Our 10 kV coils are cast in filled epoxy. Outside the winding the resin wall is only 7 mm thick, and it heats and cools with the load, by up to 100 K. It needs a reinforcement that keeps it from cracking and lets the resin through when we cast under vacuum.

The winding is 239 mm in radius, with a flat 132 mm wide at the rear and one 70 mm wide in front. It ends 321 mm above and below the coil's middle, the cast body at 360 mm.

Studs and their leads are already brazed on and stick out. Measured from the coil's middle height and centre line, they fill these areas:
- front: 29 mm to each side, and 32 mm up and down from 185 mm below and from 201 mm above
- rear, middle: 63 mm to each side, 71 mm up and down
- rear, ends: 18 mm to each side, from 267 to 327 mm above and below.

Each transformer has three coils: 900 a year.

Glass carries the tension that would crack a thin resin wall. I wind three turns of glass prepreg mesh tightly round the finished winding, 4 mm in all, so it follows the round and both flats without a former. The mesh's openings let the casting resin soak through and lock to it. Over the round part 246 − 243 = 3 mm of resin remains outside it.

It is 680 mm high. That takes it 19 mm past each end of the winding, and leaves 20 mm of plain resin to the body's ends, so no glass reaches the surface there.

Five windows let the studs and leads through. The two in front are 66 x 80 mm, the large one at the rear 136 x 150 mm, and those near the rear's ends 60 x 100 mm. The first three clear the metal by 4 mm or more. The end windows stop 9 mm short of the mesh's edges, so a closed band of glass still runs round the coil at top and bottom.

The part in build123d (millimetres):

```python
"""Outer mesh."""

from functools import cache
from math import acos, atan2, cos, degrees, hypot, radians, sin
from build123d import *

COIL_0, COIL_1 = 350, 1070
COIL_H = COIL_1 - COIL_0
HV_IN = 205
HV_OUT = 246
SECTION_IN, SECTION_OUT, SECTION_FLAT = 209, 239, (35, 66)
TAP_Z = (COIL_0 + COIL_1) / 2  # the coil's middle, over the floor
MESH_T, MESH_COVER = SECTION_IN - HV_IN, 20
LINK_WINDOW, TAP_WINDOW, TERMINAL_WINDOW = (66, 80), (136, 150), (60, 100)  # in the outer mesh
MESH_H, MESH_0 = COIL_H - 2 * MESH_COVER, COIL_0 + MESH_COVER - TAP_Z
STUDS_Z = (-185, 201)
TERMINAL_Z = 281
FRONT = (0, -1, 0)
REAR = (0, 1, 0)
SIDES = (-1, 1)


def polar(r, angle):
    return r * cos(radians(angle)), r * sin(radians(angle))


def padded_circle(r, pads):
    """A circle with flats (direction, half width, reach) that run into it on tangents."""
    spans = [degrees(atan2(half, reach) + acos(r / hypot(half, reach))) for _, half, reach in pads]
    with BuildSketch() as outline:
        with BuildLine():
            for k, ((way, half, reach), span) in enumerate(zip(pads, spans)):
                corners = [polar(hypot(half, reach), way + s * degrees(atan2(half, reach))) for s in SIDES]
                Polyline(polar(r, way - span), *corners, polar(r, way + span))
                following = (k + 1) % len(pads)
                CenterArc((0, 0), r, way + span, (pads[following][0] - spans[following] - way - span) % 360)
        make_face()
    return outline.sketch


def skin(inner, t, height):
    """A wound layer of t round an outline."""
    with BuildPart() as layer:
        with BuildSketch():
            add(inner)
            offset(amount=t)
            add(inner, mode=Mode.SUBTRACT)
        extrude(amount=height)
    return layer.part


def section_outline():
    return padded_circle(SECTION_OUT, [(90, SECTION_FLAT[1], SECTION_OUT), (270, SECTION_FLAT[0], SECTION_OUT)])


@cache
def make_outer_mesh():
    """Three turns of glass prepreg mesh round the winding, cut out for the studs and their leads. It keeps the resin's wall from cracking.
    z = 0 is the mesh's lower edge, 340 under the coil's middle; the rear is toward +y"""
    wrap = skin(section_outline(), MESH_T, MESH_H)
    windows = ((FRONT, LINK_WINDOW, STUDS_Z), (REAR, TERMINAL_WINDOW, (-TERMINAL_Z, TERMINAL_Z)), (REAR, TAP_WINDOW, (0,)))
    with BuildPart() as mesh:
        add(wrap)
        for way, size, heights in windows:
            with BuildSketch(Plane.XZ), Locations(*[(0, z - MESH_0) for z in heights]):
                Rectangle(*size)
            extrude(amount=HV_OUT, dir=way, mode=Mode.SUBTRACT)
    return mesh.part


result = make_outer_mesh()
```
